Compressed air enters and leaves a receiver through two of these threaded ports, welded into its upright cylindrical wall.

Requirements, measured outward from the wall's outer surface:
- The wall is 3 mm thick and 440 mm across outside, with a 25 mm hole for each port.
- The port is welded from outside; the bead climbs 3 mm up its side.
- It takes a G1/2 parallel fitting to ISO 1179-1: at least 14.5 mm of thread and a flat seat at least 28 mm across.
- The seat must stay 7 mm or more clear of the bead.
- The clear bore is 18 mm or more.
- Pressure is 11 bar, and 16.5 bar in test. Fittings are tightened to about 50 N m.
- 6,000 a year.

The port is round and threaded right through, so it is turned, drilled and tapped from bar in one chucking. It must weld without cracking and it holds the vessel's pressure, so the bar is hot-finished P235GH, a mild steel for pressure vessels, not structural S235 or a leaded free-cutting grade.

The body is 29 mm across. After a 0.3 mm edge break, the flat seat is 28.4 mm. It stands 14 mm out, which leaves 11 mm between bead and seat.

A 24.4 mm spigot centres the port in its 25 mm hole, and the shoulder rests on the wall and sets the depth. The spigot is 4 mm long, so it passes the 3 mm wall even at the sides, where the curve falls away by about 0.4 mm. Body and spigot together give 18 mm of thread. The thread's own core leaves about 18.6 mm clear. A 0.4 mm chamfer at the mouth leads the fitting in.

The model, in CadQuery:

```python
"""Air socket."""

import cadquery as cq

G1_2 = (20.955, 1.814)
AIR_SOCKET = dict(thread=G1_2, face=29, hole=25, neck=24.4, out=14, spigot=4)  # as wide as the standard's seal face all along
EDGE_BREAK = 0.3
MOUTH_CHAMFER = 0.4
size = AIR_SOCKET

bore = size["thread"][0] / 2
socket = (
    cq.Workplane("XY")
    .circle(size["face"] / 2)
    .extrude(size["out"])
    .faces(">Z")
    .edges()
    .chamfer(EDGE_BREAK)
    .faces("<Z")
    .workplane()
    .circle(size["neck"] / 2)
    .extrude(size["spigot"])
    .faces(">Z")
    .workplane()
    .cskHole(2 * bore, 2 * (bore + MOUTH_CHAMFER), 90)
)

result = socket
```
